- Needed: 1,500 a year, for the bottom of a small air cylinder.
- Job: keep the rod's O-ring in its seat, guide the rod, locate the return spring and stop the piston.
- Datum: the cylinder's floor, on its axis.
- Cylinder bore 8.7 mm. The O-ring's seat, 5.5 mm across, opens in the floor.
- Rod: 3.45 mm, ground stainless steel, sliding 2.9 mm.
- Spring: 7.9 mm outside, 6.5 mm inside, pressing down with 11 to 15 N; its lower end belongs 0.7 mm above the floor.
- Piston: its 6.2 mm hub must stop 2.2 mm above the floor, at up to 24 N and many times a minute.
- A 1 mm airway enters through the cylinder wall, centred 1.6 mm above the floor, and must stay open.
- Greased, filtered air.

Four jobs fit on one stepped ring. I turn it from brass, which runs well on a stainless rod, with the rim and the reamed 3.5 mm hole in one chucking so that they are concentric.

The rim is 8.63 mm across and centres the washer in the cylinder. It is only 0.7 mm thick, which puts the spring's end at its height and stays below the airway, whose lower edge is 1.1 mm up. The collar is 6.2 mm across, so it centres the spring from inside and leaves a ring-shaped space for the air.

The collar's top, 2.2 mm up, is the stop. Less the holes and the chamfers it meets the piston on about 14 mm², so 24 N presses with 1.7 MPa. Almost the full 2.2 mm of height also guides the rod. Nothing fastens the washer: the spring holds it down over the O-ring.

The model, in FreeCAD:

```python
"""Seal washer. Origin: the centre of the underside."""

import FreeCAD as App
import Part
from FreeCAD import Vector

BREAK = 0.2
HOLE_BREAK = 0.1
BORE_D = 8.7
HUB_D = 6.2
ROD_BORE = 3.5  # reamed in washer and piston
WASHER_D, WASHER_T = BORE_D - 0.07, 0.7  # its rim centres it in the cylinder
COLLAR_D, COLLAR_H = HUB_D, 1.5  # centres the spring and is the open stop


def half_section(points):
    """The half section (radius, z) of a round feature."""
    corners = [Vector(r, 0, z) for r, z in points]
    return Part.Face(Part.makePolygon(corners + corners[:1]))


rim, collar, high = WASHER_D / 2, COLLAR_D / 2, WASHER_T + COLLAR_H
bore = ROD_BORE / 2
washer = half_section([
    (bore + HOLE_BREAK, 0),
    (rim - BREAK, 0),
    (rim, BREAK),
    (rim, WASHER_T),
    (collar, WASHER_T),
    (collar, high - BREAK),
    (collar - BREAK, high),
    (bore, high),
    (bore, HOLE_BREAK),
]).revolve(Vector(0, 0, 0), Vector(0, 0, 1), 360)

result = washer
Part.show(result)
```
